Three M12 sensors hang under the far end of a robot carriage and read steel flags on the bed. Design their holder so that a fitter can draw it out at the end with all three sensors in place.

The datum is a point on the deck's far top edge. The deck is 28 mm thick. Its edge has two M5 threads 14 mm down, 13 mm left and 5 mm right of the datum. The sensors are 35 mm long and point down, with faces 82 mm below the deck's top. The bed lies 18 mm below the faces; near the ends of the travel its flags rise to 2 mm below them. The sensors sit 14, 36 and 14 mm left of the datum, and 110, 70 and 30 mm in from the edge. Each has a nut above and below, 6 mm high.

A stop block under the deck starts 24 mm to the left, lies within 25 mm of the edge, and reaches 58 mm below the deck's top. When the buffers are fully squeezed, only 12 mm remains beyond the deck's edge. 60 a year.

The holder must be fixed at the deck's edge and reach in beneath it, so it is an angle: a leg down the edge and a long arm under the deck. I cut it from 5 mm S235 by laser, fold it once and plate it with zinc. Beyond the edge it takes 5 mm plus a low screw head, inside the 12 mm that the buffers leave.

The stop block shapes the rest. The leg is only 22 mm wide, so it passes beside the block with 2 mm to spare. Further in, the arm widens to 48 mm to hold the outer sensor. Its top is 66 mm below the deck's top, 8 mm under the block. With the carriage clear of the flags and the two screws out, the holder drops 15 mm, which leaves 3 mm above the bed, and slides out below the block, sensors and all.

The arm reaches 124 mm in, 14 mm past the last sensor. The sensor holes are 12.5 mm, and the nuts set the height. At the top the leg spreads to a 36 x 24 mm head, because the two screws stand 18 mm apart.

The model, in build123d:

```python
"""Sensor bracket. With its two screws out it drops 15 and slides out under the stop block, sensors and all."""

from build123d import *

CLEAR = {4: 4.5, 5: 5.5, 6: 6.6, 8: 9.0, 10: 11.0, 12: 13.5, 16: 17.5}  # ISO 273, medium
CORNER_R = 4
DECK_L = 1080
DECK_T = 28
HANGER_T, HANGER_X, HANGER_W, HANGER_L, HANGER_DROP, HANGER_LEG, HANGER_HEAD = 5, -150, 48, 124, 43, 22, (36, 24)  # on the deck's far edge
HANGER_SCREWS = [(HANGER_X + x, DECK_L / 2, -DECK_T / 2) for x in (-13, 5)]
SENSOR_D = 12
SENSORS = [(-164, 430), (-186, 470), (-164, 510)]  # near limit, end zones, far limit


def folded(middle, t, plane=Plane.XZ, radius=None):
    """The section of a sheet along the corners of its middle line, bent to an inner radius that is usually its thickness."""
    with BuildSketch(plane) as section:
        with BuildLine():
            FilletPolyline(*middle, radius=(radius or t) + t / 2)
        trace(line_width=t)
    return section.sketch


t, low = HANGER_T, -DECK_T - HANGER_DROP
with BuildPart() as bracket:
    extrude(folded([(-HANGER_L, low + t / 2), (t / 2, low + t / 2), (t / 2, -DECK_T / 2)], t, Plane.YZ), HANGER_LEG, dir=(-1, 0, 0))
    with Locations((-HANGER_W, -HANGER_L, low)):
        Box(HANGER_W, HANGER_L - 3 * t, t, align=Align.MIN)
    with BuildSketch(Plane.XZ), Locations((HANGER_HEAD[0] / 2 - HANGER_LEG, -DECK_T / 2)):
        RectangleRounded(*HANGER_HEAD, CORNER_R)
    extrude(amount=-t)
    with Locations(*[(x - HANGER_X, y - DECK_L / 2, low) for x, y in SENSORS]):
        Hole(SENSOR_D / 2 + 0.25)
    with Locations(Plane.XZ), Locations(*[(x - HANGER_X, z) for x, _, z in HANGER_SCREWS]):
        Hole(CLEAR[5] / 2)

result = bracket.part
```
